A 13-inch laptop, 300 × 210 mm and 2 kg, rides strapped to a metal tray in a stage robot. It needs a soft layer under it that also lets it breathe.

Datum: the middle of the laptop, long side along y. The tray has three air openings, 130 mm wide in x and 70 mm long in y, with 15 mm corners. They lie at y = −92, 0 and 92. Four M5 button heads, 9.5 mm across and 2.75 mm high, stand on the tray at x = ±85, y = −103 and 102. The laptop must not touch them, even when the robot rolls over a joint in the stage floor. Up to 6 mm of height is free. We use four a year.

The pad copies the laptop's own outline, 210 × 300 mm with 10 mm corners, so that the edges are carried all round. It is closed-cell polyethylene foam of about 30 kg/m³, 4 mm thick, which keeps the laptop 1.25 mm above the screw heads. The 20 N weight rests on about 360 cm² of foam, roughly 0.6 kPa. Two straps, if drawn to 30 N each, add up to 120 N, and a jolt taken as 3 g at a floor joint turns the weight into 60 N: 180 N in all, or 5 kPa. This foam needs some 40 kPa to sink by a quarter, which is 1 mm, so the laptop stays clear of the heads. A soft upholstery foam could let it down onto them.

Its three windows match the tray's openings, and air reaches the laptop's underside directly. What remains is a frame 40 mm wide along the sides, with 22 mm bars between the windows. Holes of 12 mm clear the screw heads.

Laser cutting from sheet suits such an outline at four a year. The pad is glued to the tray.

CAD program (CadQuery, mm):

```python
"""Pad. The laptop's middle lies at x = 0, y = 68, and the pad's underside at z = 0."""

import cadquery as cq

FRAME_AT = [(x, y) for x in (-85, 85) for y in (-35, 170)]
TRAY_Y = 68
PAD_T = 4
LAPTOP = (210, 300, 26)


def tray_vents():
    """Air for the laptop."""
    return (
        cq.Workplane("XY", origin=(0, TRAY_Y, 0))
        .rarray(1, 92, 1, 3)
        .rect(130, 70)
        .extrude(PAD_T)
        .edges("|Z")
        .fillet(15)
    )


pad = (
    cq.Workplane("XY", origin=(0, TRAY_Y, 0))
    .rect(*LAPTOP[:2])
    .extrude(PAD_T)
    .edges("|Z")
    .fillet(10)
    .faces(">Z")
    .workplane(origin=(0, 0, 0))
    .pushPoints(FRAME_AT)
    .hole(12)
    .cut(tray_vents())
)

result = pad
```
